- Mounts two forward-shining lamps beside the front camera of a survey float, on its starboard side.
- Datum: centre of a 5.5 mm hole in a rail's top face; x aft, y outboard, z up. The next hole is at x 30.
- The rail's top runs from y -13 to 7.5.
- Lamps: 37 mm across, 80 long, 0.1 kg each. Each has a flat seat 19 mm from its axis, with two M3 threads 19 apart along the axis.
- A camera bracket fills the space inboard of y -14.
- Nothing may reach past y 100, the hull's side.
- Lamps must come off singly for repair.
- Splash and knocks from debris. Five a year.

Two lamps on one upright plate, one on each face, need only one bracket and one pair of rail bolts.

- **Upright.** Its inner face is at y 25.5. The inner lamp then ends at y -12, 2 mm short of the camera bracket, and the outer lamp ends at y 66, inside the hull's side.
- **Two heights.** The inner lamp sits over the rail at z 42, the outer one at z 15. Each lamp's screws come through from the opposite face, and the stagger keeps their heads clear of the other lamp. Either lamp comes off alone, the outer one from inboard with a 2 mm L-key whose long arm is cut to 18 mm. Between the foot and the inner lamp, an uncut 50 mm arm swings less than 40° at the aft screw, and a hexagon socket needs 60° for each new grip.
- **Foot.** It is bent inward over the rail, with 5.5 mm holes at x 0 and 30, so two bolts stop the bracket swivelling.
- **Sheet.** 3 mm 5052-H32, laser-cut and bent once. The upright tapers from 56 mm at its root to 26 mm at the top, as the bending moment falls. Its free corners are rounded to 3 mm.

CAD program (build123d, mm):

```python
"""Starboard lamp bracket."""

from functools import cache
from build123d import *

STARBOARD = (0, 1, 0)
UP = (0, 0, 1)
SKIN = 2.5
BEND_R = 2.5
CLEAR = {3: 3.4, 4: 4.5, 5: 5.5, 6: 6.6}
GUNWALE_Z = 189.5
DECK_Z = GUNWALE_Z + SKIN
HATCH_T = 3
FRAME_LEDGE = 3
FRAME_Z = DECK_Z + FRAME_LEDGE
HATCH_Z = FRAME_Z + HATCH_T
RAIL_Y = 73.5
RAIL_H = 36
RAIL_PITCH = 30
RAIL_TOP_HOLE = 13
RAIL_TOP_Z = HATCH_Z + RAIL_H
LAMP_SCREWS = (-9.5, 9.5)
LAMP_PLATE_Y = 112
LAMP_Z = (276, 249)
LAMP_PLATE, LAMP_SHEET = dict(top=26, root=56, z=284), 3
LAMP_BOLTS, LAMP_FOOT = (0, RAIL_PITCH), (-12, 40)


def at(origin, z_dir=UP, x_dir=None):
    """A place whose z axis points along z_dir."""
    return Plane(origin, x_dir=x_dir, z_dir=z_dir).location


def profile(plane, points):
    """A sketch of straight lines; a point's third number rounds that corner."""
    with BuildSketch() as sketch:
        Polygon(*[p[:2] for p in points], align=None)
        for p in points:
            if len(p) > 2:
                fillet(sketch.vertices().sort_by_distance((*p[:2], 0))[0], p[2])
    return plane * sketch.sketch


def panel(plane, points, t):
    """A flat of sheet that lies on the plane."""
    with BuildPart() as flat:
        extrude(profile(plane, points), amount=t, dir=plane.z_dir)
    return flat.part


def bend(plane, a, b, angle, t=SKIN, r=BEND_R):
    """The bend on the edge a-b of a flat that lies on the plane, left of that edge, and the plane of the flange
    beyond it, whose x runs from b back to a."""
    a, b, up = plane.from_local_coords(a), plane.from_local_coords(b), plane.z_dir
    hinge = Axis(b + up * (t + r), a - b)
    corner = Solid.revolve(Face(Wire.make_polygon([a, b, b + up * t, a + up * t])), angle, hinge)
    turned = up.rotate(Axis((0, 0, 0), a - b), angle)
    return corner, Plane(hinge.position - turned * (t + r), x_dir=a - b, z_dir=turned)


def both_sides(half):
    """An outline that is symmetric about its second axis, from its right half."""
    return half + [(-p[0], *p[1:]) for p in reversed(half) if p[0]]


@cache
def make_starboard_lamp_bracket():
    """Stands on a rail with one lamp on each face; the origin is under the upright's outer face."""
    root, top, t = LAMP_PLATE["root"] / 2, LAMP_PLATE["top"] / 2, LAMP_SHEET
    run, (fore, aft) = 2 * t, LAMP_FOOT
    reach = LAMP_PLATE_Y + t - RAIL_Y - 2 - run
    foot = [(root, 0), (-root, 0), (-root, 10), (fore, reach, 3), (aft, reach, 3), (aft, 14, 3), (root, 8)]
    with BuildPart() as bracket:
        add(panel(Plane.XZ, both_sides([(root, run), (top, LAMP_PLATE["z"] - RAIL_TOP_Z, 3)]), t))
        corner, sole = bend(Plane.XZ, (-root, run), (root, run), 90, t, t)
        add([corner, panel(sole, [(root - p[0], *p[1:]) for p in foot], t)])
        with Locations([at((x, 0, z - RAIL_TOP_Z), STARBOARD) for x in LAMP_SCREWS for z in LAMP_Z]):
            Hole(CLEAR[3] / 2, t)
        with Locations([(x, RAIL_Y + RAIL_TOP_HOLE - LAMP_PLATE_Y - t, t) for x in LAMP_BOLTS]):
            Hole(CLEAR[5] / 2, t)
    return bracket.part


result = make_starboard_lamp_bracket()
```
